A levelling rake trails behind a beach machine. Its blade must come off for transport without tools. This arm, one at each side, joins the blade's tube to the front tube. 40 a year.

Datum: the axis of the blade's tube, 30 mm in diameter. The blade's face touches that tube at the rear. The front tube, 25 mm in diameter, lies 235.7 mm forward and 59.2 below; its end sticks out beside a post. An M8 bolt with a wing nut comes out of the post 43.2 mm straight above the front tube. The arm goes on from above, and the bolt is then pushed through from inside.

If the blade hooks a root, each arm is pulled back with up to 1.5 kN at sand level, 108 mm below the axis of the blade's tube. It must not pivot on its bolt, or the blade would sag. Abrasive wet sand and salt.

One bolt alone would let the arm swing. I don't want a second loose screw on a beach, so the front tube becomes the second hold. The arm's front end is a fork, open downward, that drops over the tube. Its slot is 25.8 mm wide, and the prongs are 10 mm each. The 9 mm bolt hole above it then only needs its wing nut.

The rear end is a saddle round the front of the blade's tube. I cut it off 4 mm ahead of the tube's axis, which keeps it clear of the blade and still leaves about 39 mm of arc to weld.

It is a flat piece of 5 mm stainless, laser-cut, so the same arm fits left and right. A root pulls 94 mm below the 32 mm neck, and 1,500 x 94 / (5 x 32² / 6) is 165 MPa in bending. The front prong is loaded about as hard. Both stay under the steel's 205.

The model, in build123d:

```python
"""Rake arm."""

from math import acos, atan2, cos, degrees, dist, radians, sin
from build123d import *

CLEAR = {3: 3.4, 4: 4.5, 5: 5.5, 6: 6.6, 8: 9, 10: 11, 12: 13.5}


def step(point, length, angle, across=0):
    """A point so far along a direction in a plane, and so far to the left of it."""
    a = radians(angle)
    return point[0] + length * cos(a) - across * sin(a), point[1] + length * sin(a) + across * cos(a)


def bearing_to(a, b):
    return degrees(atan2(b[1] - a[1], b[0] - a[0]))


def less(a, b):
    return a[0] - b[0], a[1] - b[1]


TOW_EYE = (1430, 97)
TOW_HOLE = 12
TOW_WIRE = 5
TOW_PITCH = 35
TOW_LINKS = 11
TOW_ANGLE = -7
TOW_SLACK = (TOW_HOLE - TOW_WIRE) / 2 - 0.9
RAKE_EYE = step(TOW_EYE, TOW_LINKS * TOW_PITCH + TOW_WIRE + 2 * TOW_SLACK, TOW_ANGLE)
DRAWBAR, DRAWBAR_D = (RAKE_EYE[0] + 55, RAKE_EYE[1]), 25
ARM_Z = 92
ARM_T = 5
BLADE_Y = 2130
BLADE_T = 2
BACKBAR_D = 30
BACKBAR = (BLADE_Y - BLADE_T - BACKBAR_D / 2, 108)


def loop_runs(wheels):
    """The straight runs (from, to, direction) of a band that goes anticlockwise round wheels (centre, radius)."""
    runs = []
    for (a, ra), (b, rb) in zip(wheels, wheels[1:] + wheels[:1]):
        way = bearing_to(a, b) + 90 - degrees(acos((ra - rb) / dist(a, b)))
        runs.append((step(a, 0, way, -ra), step(b, 0, way, -rb), way))
    return runs


def loop_face(wheels, grow):
    wheels = [(centre, r + grow) for centre, r in wheels]
    runs = loop_runs(wheels)
    with BuildSketch() as face:
        with BuildLine():
            for (start, end, way), (then, _, next_way), (centre, r) in zip(runs, runs[1:] + runs[:1], wheels[1:] + wheels[:1]):
                Line(start, end)
                ThreePointArc(end, step(centre, 0, way + (next_way - way) % 360 / 2, -r), then)
        make_face()
    return face.sketch


pin, fork = less((DRAWBAR[0], ARM_Z), BACKBAR), less(DRAWBAR, BACKBAR)
with BuildPart() as arm:
    with BuildSketch():
        add(loop_face([((0, 0), 19), (pin, 16)], 0))
        with Locations((-4, 0)):
            Rectangle(40, 60, align=(Align.MIN, Align.CENTER), mode=Mode.SUBTRACT)
        Circle(BACKBAR_D / 2, mode=Mode.SUBTRACT)
        with Locations((fork[0], (pin[1] + fork[1]) / 2 + 3)):
            RectangleRounded(46, pin[1] - fork[1] + 30, 4)
        add(loop_face([(fork, DRAWBAR_D / 2 + 0.4), ((fork[0], fork[1] - 30), DRAWBAR_D / 2 + 0.4)], 0), mode=Mode.SUBTRACT)
        with Locations(pin):
            Circle(CLEAR[8] / 2, mode=Mode.SUBTRACT)
    extrude(amount=ARM_T)

result = arm.part
```
